Two 3 mm air hoses and a 5 mm bundle of wires cross a robot's wrist joint through a fixed hollow steel journal, and they rub and flex there as the joint bends 120° each way. Design the lining that protects them: the journal's bore is 26 mm in diameter and 16 mm long, it opens at the outer end into a counterbore 34 mm across and 4 mm deep, and the far end of the bore is free. The lining must go in by hand from the counterbore and stay put without screws or glue, in a dry place with some cable grease; 1,500 are needed a year.

Hoses that slide over a steel edge wear through, so the lining has to be slippery and have no edge where they turn. Acetal slides well and is springy enough to snap in.

The neck is 26.08 mm across, and springs against the 26 mm bore. Behind the bore a barb stands out 0.3 mm all round, with a sloping nose to lead it through. A body of 33.8 mm fills the counterbore, and its shoulder stops the sleeve from going further.

A closed sleeve does not go in by hand. Its neck presses on the bore with 0.9 MPa over 1,300 mm², which at a friction of 0.2 drags with some 235 N. Its barb is a closed ring that must shrink by 0.6 mm, and needs over 400 N to enter; a hand gives 100 N or so. So the sleeve has one sawn slit along its whole length, 2.5 mm wide. A scraper rounds the slit's edges to 0.3 mm; the model draws them square. The slit closes by 1.9 mm as the barb passes, which takes some 45 N all round; on the nose's slope of 0.4, at a friction of 0.2, that is a push of some 30 N. The neck then only springs lightly against the bore, the barb's square back still catches over 0.2 mm all round, and the slit is too narrow for a 3 mm hose to drop through.

The bore is 23.5 mm, which leaves a wall of 1.3 mm in the neck and as much room as possible for the hoses. At the outer end it flares to 32 mm at 45°, and the inner end has a small flare. Plain cones leave corners for the hoses to rub on. So the corner between bore and outer flare is rounded to 3 mm, which still leaves 1 mm of wall at the shoulder's root, the inner flare is turned as a radius of 0.75 mm, and the corners of both rims are rounded to 0.2 mm. It is turned from bar, which needs no mould.

The model, in build123d:

```python
"""J5 cable sleeve."""

import math
from collections import namedtuple
from functools import cache
from build123d import *

FRONT = (1, 0, 0)
LEFT = (0, 1, 0)
PITCH = {3: 0.5, 4: 0.7, 5: 0.8, 9.728: 0.907, 12: 1}
LEAD_IN = 0.5
STOCK = 2.5
Stop = namedtuple("Stop", "radius width dog section screw pitch")
WRIST_STOP = Stop(27, 8, 27, (6, 15, 2.5), 3, 8)
Trunnion = namedtuple("Trunnion", "journal outside width bore pilot flange thick pcd count screw stop")
WRIST_TRUNNION = Trunnion(30, 42, 7, 26, 43, 62, 3, 51, 4, 3, WRIST_STOP)
LINER = {5: (WRIST_TRUNNION.bore, 16, 33.8, 4.5, 23.5, 32), 6: (12, 6.3, 13, 91.5, 10, 10.6)}
BARB, BARB_LENGTH = 0.3, 1.5
SLIT = 2.5  # closes as the barb passes the seat; a scraper rounds its edges to 0.3, and they are drawn square
FLARE_ROUND, RIM_ROUND = 3, 0.2  # where the hoses turn
# A machined feature: the tool comes from way, enters at each of the points and goes depth deep
Cut = namedtuple("Cut", "name kind way size depth points")


def frame(at, way):
    """A plane through a point whose normal is the given way."""
    return Plane(origin=at, x_dir=LEFT if way[0] else FRONT, z_dir=way)


def polar(radius, degrees):
    return radius * math.cos(math.radians(degrees)), radius * math.sin(math.radians(degrees))


def outline(circles, inset=0.0, plane=Plane.XY):
    """The face inside arcs and tangents that run anticlockwise round the circles."""
    normals = [math.atan2(b[1] - a[1], b[0] - a[0]) - math.acos((a[2] - b[2]) / math.dist(a[:2], b[:2])) for a, b in zip(circles, circles[1:] + circles[:1])]

    def on(circle, angle):
        return plane.from_local_coords((circle[0] + (circle[2] - inset) * math.cos(angle), circle[1] + (circle[2] - inset) * math.sin(angle)))

    edges = []
    for k, circle in enumerate(circles):
        start, end = normals[k - 1], normals[k]
        sweep = (end - start) % math.tau - (math.tau if circle[2] < 0 else 0)
        edges.append(Edge.make_three_point_arc(on(circle, start), on(circle, start + sweep / 2), on(circle, end)))
        edges.append(Edge.make_line(on(circle, end), on(circles[(k + 1) % len(circles)], end)))
    return Face(Wire(edges))


def window_circles(x, z, length, height, corner, angle=0):
    u, v, (cos, sin) = length / 2 - corner, height / 2 - corner, polar(1, angle)
    return [(x + a * cos - b * sin, z + a * sin + b * cos, corner) for a, b in ((u, v), (-u, v), (-u, -v), (u, -v))]


def half_section(points):
    """The face that is revolved about Z, from (diameter, z) corners; a third number is the radius that rounds the corner."""
    corners, bends, edges = [Vector(p[0] / 2, 0, p[1]) for p in points], [], []
    for k, (corner, point) in enumerate(zip(corners, points)):
        bends.append([corner])
        if len(point) > 2:
            back, onward = ((other - corner).normalized() for other in (corners[k - 1], corners[(k + 1) % len(corners)]))
            half = math.acos(back.dot(onward)) / 2
            reach, rise = point[2] / math.tan(half), point[2] / math.sin(half) - point[2]
            bends[-1] = [corner + back * reach, corner + (back + onward).normalized() * rise, corner + onward * reach]
    for bend, following in zip(bends, bends[1:] + bends[:1]):
        if len(bend) > 1:
            edges.append(Edge.make_three_point_arc(*bend))
        edges.append(Edge.make_line(bend[-1], following[0]))
    return Face(Wire(edges))


def cutters(cut):
    """The solids that a feature takes away, under z = 0."""
    over, top = 2 * STOCK, Plane.XY.offset(2 * STOCK)
    if cut.kind == "face":
        return [Solid.make_box(*cut.size, 4 * STOCK, Plane((-cut.size[0] / 2, -cut.size[1] / 2, 0)))]
    if cut.kind == "window":
        return [Solid.extrude(outline(window_circles(0, 0, *cut.size), 0, top), (0, 0, -cut.depth - over))]
    if cut.kind == "groove":
        radius, width, start, end = cut.size
        arcs = [Edge.make_three_point_arc(*(polar(radius + side * width / 2, a) for a in (start, (start + end) / 2, end))) for side in (1, -1)]
        ends = [Edge.make_three_point_arc(polar(radius + width / 2, a), Vector(polar(radius, a)) + Vector(polar(width / 2, a + turn)), polar(radius - width / 2, a)) for a, turn in ((start, -90), (end, 90))]
        return [Solid.extrude(top * Face(Wire(arcs + ends)), (0, 0, -cut.depth - over))]
    d, z = cut.size, -cut.depth
    if cut.kind in ("spigot", "track"):
        corners = [(d[0], over), (d[1], over), (d[1], z), (d[0], z)]
    elif cut.kind == "seat":
        corners = [(0, 0), (d + 2 * LEAD_IN, 0), (d, -LEAD_IN), (d, z), (0, z)]
    elif cut.kind == "blind tap":
        core, floor = d - PITCH[d], z - 3 * PITCH[d]
        corners = [(0, 0), (d, 0), (d, z), (core, z), (core, floor), (0, floor - 0.18 * core)]
    elif cut.kind == "blind drill":
        corners = [(0, 0), (d, 0), (d, z), (0, z - 0.18 * d)]
    elif cut.kind == "blind ream":
        corners = [(0, 0), (d, 0), (d, z), (d - 0.2, z), (d - 0.2, z - 1), (0, z - 1 - 0.18 * d)]
    else:
        start = over if cut.kind == "pocket" else 0
        corners = [(0, start), (d, start), (d, z), (0, z)]
    return [Solid.revolve(half_section(corners), 360, Axis.Z)]


def machined(cuts):
    """For each feature in turn, the solids that it takes away."""
    return [[frame(at, cut.way) * solid for solid in cutters(cut) for at in cut.points] for cut in cuts]


def turned(outside, inside, cuts=()):
    with BuildPart() as piece:
        revolve(half_section(outside + (inside[::-1] or [(0, outside[-1][1]), (0, outside[0][1])])), Axis.Z)
        for solids in machined(cuts):
            add(solids, mode=Mode.SUBTRACT)
    return piece.part


def liner_shape(axis):
    """Its shoulder lies on z = 0. The slit lets the neck spring against the seat and its barb snap out behind; both mouths are flared and rounded."""
    seat, grip, body, length, bore, mouth = LINER[axis]
    tight, barb, catch, tip = seat + 0.08, seat + 2 * BARB, grip + 0.1, grip + BARB_LENGTH
    outside = [(seat - 0.2, tip, RIM_ROUND), (barb, catch + 0.4), (barb, catch), (tight, catch), (tight, 0), (body, 0), (body, -length, RIM_ROUND)]
    inside = [(bore, tip, (seat - 1 - bore) / 2), (bore, (mouth - bore) / 2 - length, FLARE_ROUND), (mouth, -length, RIM_ROUND)]
    return outside, inside, [Cut("slit", "window", FRONT, (SLIT, 2 * (tip + length), SLIT / 4), body / 2, [(body / 2, 0, (tip - length) / 2)])]


@cache
def make_liner(axis):
    return turned(*liner_shape(axis))


result = make_liner(5)
```
